Button-head screws, M6 with 10.5 mm heads and a few M5 with 9.5 mm, need a broad seat in sixteen visible places on a robot's guard, cabinet and conveyor. Under some lies thin sheet backed by a clear pane. Under two there is a 14 mm hole in which the screw may sit 4 mm off centre, and under three a window of 20.4 x 14.4 mm. Hands and sleeves brush past. 4,800 a year.

The worst seats set the diameter. An M6 screw 4 mm off centre in a 14 mm hole has the hole's far edge 11 mm from its axis, and the window's corners are about 12 mm from it. A 28 mm disc reaches 14 mm, so it bears all round in both cases. Standard washers of this width are thin and sharp-edged.

I make it 2.5 mm thick so that it doesn't dish into the openings, with a 1.5 mm chamfer round the top where sleeves pass. The 6.6 mm bore suits M6, and an M5 head still covers it. One size for all sixteen places is simpler than two. Stainless 303 turns freely and needs no coating that a screw head would scratch. Each is turned from bar and parted off.

The part in build123d (millimetres):

```python
"""Rosette."""

import math
from build123d import *

CLEAR = {3: 3.4, 4: 4.5, 5: 5.5, 6: 6.6, 8: 9, 12: 13.5, 16: 17.5}
ROSETTE = (28, 2.5)
ADD, CUT = Mode.ADD, Mode.SUBTRACT


def outline(plane, points, *voids):
    """A sketch through points (u, v), or (u, v, radius) where the corner is rounded, less its voids."""
    with BuildSketch(plane) as sketch:
        for loop in (points, *voids):
            mode, ends = ADD if loop is points else CUT, []
            if not any(p[2:] and p[2] for p in loop):
                Polygon(*(p[:2] for p in loop), align=None, mode=mode)
                continue
            for before, here, after in zip([loop[-1], *loop], loop, [*loop[1:], loop[0]]):
                p, radius = Vector(here[:2]), here[2] if len(here) > 2 else 0
                a, b = (Vector(before[:2]) - p).normalized(), (Vector(after[:2]) - p).normalized()
                half = math.radians(a.get_angle(b)) / 2
                back = radius / math.tan(half)
                ends.append((p + a * back, p + (a + b).normalized() * (radius / math.sin(half) - radius), p + b * back) if radius else (p, None, p))
            with BuildLine():
                for (start, crown, end), following in zip(ends, [*ends[1:], ends[0]]):
                    if crown is not None:
                        ThreePointArc(start, crown, end)
                    if (following[0] - end).length > 1e-6:
                        Line(end, following[0])
            make_face(mode=mode)
    return sketch.sketch


def turned(profile, mode=ADD):
    """Revolves points (radius, z) about z."""
    add(revolve(outline(Plane.XZ, profile), Axis.Z, mode=Mode.PRIVATE), mode=mode)


def rosette_profile():
    d, height = ROSETTE
    return [(CLEAR[6] / 2, 0), (d / 2, 0), (d / 2, height - 1.5), (d / 2 - 1.5, height), (CLEAR[6] / 2, height)]


with BuildPart() as part:
    turned(rosette_profile())

result = part.part
```
